Either hand must be able to strike an emergency stop worn on a 25 mm waist strap, 1 mm thick, and this housing holds it there, facing forward. Measured from the front of the button's face plate and outward from the strap: the plate is 25 mm wide, 28.6 high and 2 thick, with the button's axis 15.5 mm out; the button has a 19 mm collar in front and reaches 30 mm behind, where its nut is 18 mm across flats, its 16 mm body ends at 25 mm and only its terminals, less than 10 mm across, go on; a backing plate under the strap offers screw holes 28.5 and 51 mm back, 8.5 mm either side of the middle. A 3.9 mm cable leaves to the rear through a strain relief bushing for a 1.6 mm panel with an 8 mm hole, 7.3 across flats; we need 200 a year, for dusty indoor use.

The housing must take a blow along the button's axis and let the button be tightened outside it. It is printed in yellow PA12 powder, which forms the undercut slot without slides.

The box is 60 × 26 × 29 mm and open toward the strap. The face plate slides in from there, into a slot 25.4 mm wide and 2.2 mm deep. The cavity behind narrows to 22.4 mm, so its shoulders take the blow. In front, a 1.8 mm lip keeps the plate in, and its 20 mm mouth passes the 19 mm collar. A frame 29.4 mm wide thickens the walls round the slot.

Sixty millimetres leave room behind the 30 mm button for the cable to bend before its bushing. The rear wall is 1.6 mm, as the bushing asks. Four bosses with 1.7 mm holes take 2.2 mm tapping screws through plate and strap, which clamps the pod in place.

CAD program (FreeCAD, mm):

```python
"""Stop pod. Open toward the waist strap; x runs forward, z outward."""

import math
import FreeCAD as App
import Part
from FreeCAD import Vector

POD = (60, 26, 29)
POD_WALL = 1.8
POD_AXIS = 15.5
POD_BOSS = (5, 5.5)
POD_SCREWS = [(x, y) for x in (-28.5, -51) for y in (-8.5, 8.5)]
POD_FACE, POD_FRAME, POD_MOUTH, POD_PLAY = (25, 28.6, 2), ((-6, 2), 29.4, 31), 20, 0.2  # the button is tightened in its face, which then slides into the frame
GRIP_HOLE = (8, 7.3)
GRIP_PANEL = 1.6


def oblong(start, end, side):
    """Slot face around two end centres; side is the radius, square to the slot."""
    tip = (end - start).normalize() * side.Length
    return Part.Face(Part.Wire([
        Part.LineSegment(start + side, end + side).toShape(),
        Part.Arc(end + side, end + tip, end - side).toShape(),
        Part.LineSegment(end - side, start - side).toShape(),
        Part.Arc(start - side, start - tip, start + side).toShape(),
    ]))


def span(xs, ys, height):
    return Part.makeBox(xs[1] - xs[0], ys[1] - ys[0], height, Vector(xs[0], ys[0], 0))


def rounded(xs, ys, height, r, top):
    """Block with upright edges rounded to r and the upper rim to top."""
    block = span(xs, ys, height)
    block = block.makeFillet(r, [e for e in block.Edges if abs(e.CenterOfMass.z - height / 2) < 1e-4])
    return block.makeFillet(top, [e for e in block.Edges if abs(e.CenterOfMass.z - height) < 1e-4])


def flatted(d, across, length, base):
    """Rod along x with flats below and above."""
    rod = Part.makeCylinder(d / 2, length, base, Vector(1, 0, 0))
    return rod.common(Part.makeBox(length, 2 * d, across, base - Vector(0, d, across / 2)))


def about(width):
    return -width / 2, width / 2


def holes(points, d, depth):
    return [Part.makeCylinder(d / 2, depth, Vector(x, y, 0)) for x, y in points]


def ribs(points, d, height, reach=12):
    """Bosses that run out into the nearest long wall."""
    return [
        oblong(Vector(x, y, 0), Vector(x, y + math.copysign(reach, y), 0), Vector(d / 2, 0, 0)).extrude(Vector(0, 0, height))
        for x, y in points
    ]


length, width, height = POD
(frame, frame_width, frame_height), (face_width, face_height, face_t) = POD_FRAME, POD_FACE

part = rounded((-length, 0), about(width), height, 2, 1.5)
part = part.fuse(rounded(frame, about(frame_width), frame_height, 1.5, 1)).removeSplitter()
part = part.cut(span((GRIP_PANEL - length, 0), about(width - 2 * POD_WALL), height - POD_WALL))
part = part.cut(span((-face_t, POD_PLAY), about(face_width + 2 * POD_PLAY), face_height + POD_PLAY))
mouth = oblong(Vector(0, 0, -POD_AXIS), Vector(0, 0, POD_AXIS), Vector(0, POD_MOUTH / 2, 0))
part = part.cut(mouth.extrude(Vector(frame[1], 0, 0)))
part = part.multiFuse(ribs(POD_SCREWS, POD_BOSS[0], POD_BOSS[1], 1.5)).removeSplitter()
for hole in holes(POD_SCREWS, 1.7, POD_BOSS[1]):
    part = part.cut(hole)
part = part.cut(flatted(*GRIP_HOLE, GRIP_PANEL, Vector(-length, 0, POD_AXIS)))

result = part.removeSplitter()
Part.show(result)
```
